This cover closes the gas equipment on top of a benchtop exposure chamber and carries a second loaded unit, 650 N on four 50 mm feet; one person lifts it off for service, and 120 are needed a year. From its lower edge, the cabinet's centreline and the cabinet's rear face, the equipment rises to 90 mm, the cabinet is 820 mm wide, the front line to meet lies 542 mm forward, and the feet stand at x = -327 and 350, 36 and 474 mm forward, over separate stiffening beams, which hang 14 mm below the roof; the equipment under them rises to 82.5 mm. M4 nuts wait in the deck at both sides (13 mm up, 85 and 425 mm forward) and in its rear wall (88.5 mm up, x = 0 and ±300), M5 anchor screws for the upper unit enter at x = ±190, 30 mm forward, and a 6 mm thick hinge plate, 54 mm wide, lies on the lower edge's level in the front left corner.

At 120 a year a folded hood beats anything that needs a mould. In 1.5 mm aluminium it weighs about 2.7 kg, where steel would weigh nearly three times that, and one person has to lift it.

Roof, front and sides fold from one blank to 820 x 542 x 99.5 mm, which leaves 8 mm over the equipment between the beams, but only 1.5 mm under them. The back stays open, because the deck's own rear wall closes it; only a 19 mm lip hangs down there to take three screws. The front wall ends in a 28 mm return that stiffens its long lower edge.

A notch 42 mm wide and 9.5 mm high in the front left corner clears the hinge plate by 3.5 mm in height, and the return is cut back 56 mm so that it does not sit on the plate. Four 4.5 mm holes in the sides match the deck's nuts. Two 6.4 mm holes in the roof take clinched M5 nuts for the upper unit's anchors.

The part in CadQuery (millimetres):

```python
"""Top housing. A hood, open at the back; an angle is spot-welded behind the slit at each front corner.

The origin lies on the centreline at the lower edge's level, 300 mm forward of the cabinet's rear face; y runs to the rear.
"""

import cadquery as cq

ON = (True, False, False)
T = 1.5  # steel and aluminium sheet
BEND = 1.5  # inside radius of folds
CORNER = BEND + T + 0.5  # a flange stops this short of a box corner
PIERCE = 2 * T + 0.5  # reach of a hole to either side of its seat
CLEAR = {3: 3.4, 4: 4.5, 5: 5.5, 8: 8.5}  # clearance holes, by thread
CLINCH = {4: (5.4, 7.9), 5: (6.4, 8.7)}  # shank and body of self-clinching nuts
WIDTH, HEIGHT = 820, 570
FRONT, REAR = -210, 300  # outer faces of the front plate and the rear covers
FRAME_Y = (FRONT + REAR) / 2
HOUSING_Z = 470.5  # lower edge of the top housing
HOUSING_RETURN, HOUSING_LIP = 28, 19
NOTCH_W, NOTCH_H = 42, 9.5  # for the upper hinge
ANCHOR_X, ANCHOR_Y = 190, 270  # anti-tip brackets are screwed down here, to the bench or to the unit below
FACE = -264  # front face of door and control column, under the housing
BEVEL_D = 22

front, height = FACE + BEVEL_D, HEIGHT - HOUSING_Z
depth = REAR - front

# top, with the rear lip and the upper half of the front
top = (
    cq.Workplane("XY", origin=(0, front, height / 2))
    .box(WIDTH - 2 * CORNER, depth, height / 2, centered=ON)
    .edges("|X and >Z").fillet(BEND + T)
    .faces("|X or <Z").shell(-T)
)
below_lip = (
    cq.Workplane("XY", origin=(0, REAR - 2 * T, 0))
    .box(WIDTH, 4 * T, height - HOUSING_LIP, centered=ON)
)
top = top.cut(below_lip)

# the front wall fills the width between the sides
front_wall = (
    cq.Workplane("XY", origin=(0, front, 0))
    .box(WIDTH - 2 * (T + 0.2), HOUSING_RETURN, height - CORNER, centered=ON)
    .edges("|X and <Y and <Z").fillet(BEND + T)
    .faces("|X or >Y or >Z").shell(-T)
)

# top and sides
sides = (
    cq.Workplane("XY", origin=(0, front + CORNER, 0))
    .box(WIDTH, depth - 2 * CORNER, height, centered=ON)
    .edges("|Y and >Z").fillet(BEND + T)
    .faces("|Y or <Z").shell(-T)
)

# the sides close the corners
closers = (
    cq.Workplane("XY")
    .pushPoints([(s * (WIDTH - T) / 2, (front + REAR) / 2) for s in (-1, 1)])
    .rect(T, depth)
    .extrude(height - CORNER)
)

housing = top.union(front_wall).union(sides).union(closers)

notch = (
    cq.Workplane("XY", origin=(-WIDTH / 2, front, 0))
    .box(NOTCH_W, FRONT + 5 - front, NOTCH_H, centered=False)
)
# the hinge plate runs on behind the notch
hinge_room = (
    cq.Workplane("XY", origin=(-WIDTH / 2, front, 0))
    .box(NOTCH_W + 14, HOUSING_RETURN, CORNER, centered=False)
)
housing = housing.cut(notch).cut(hinge_room)

side_screws = (
    cq.Workplane("YZ")
    .pushPoints([(FRAME_Y + y, 13) for y in (-170, 170)])
    .circle(CLEAR[4] / 2)
    .extrude(WIDTH / 2 + PIERCE, both=True)
)
rear_screws = (
    cq.Workplane("XZ", origin=(0, REAR, 0))
    .pushPoints([(x, height - 11) for x in (-300, 0, 300)])
    .circle(CLEAR[4] / 2)
    .extrude(PIERCE, both=True)
)
# these screws take the brackets of a stacked unit
stack_seats = (
    cq.Workplane("XY", origin=(0, 0, height))
    .pushPoints([(s * ANCHOR_X, ANCHOR_Y) for s in (-1, 1)])
    .circle(CLINCH[5][0] / 2)
    .extrude(PIERCE, both=True)
)

result = housing.cut(side_screws).cut(rear_screws).cut(stack_seats)
```
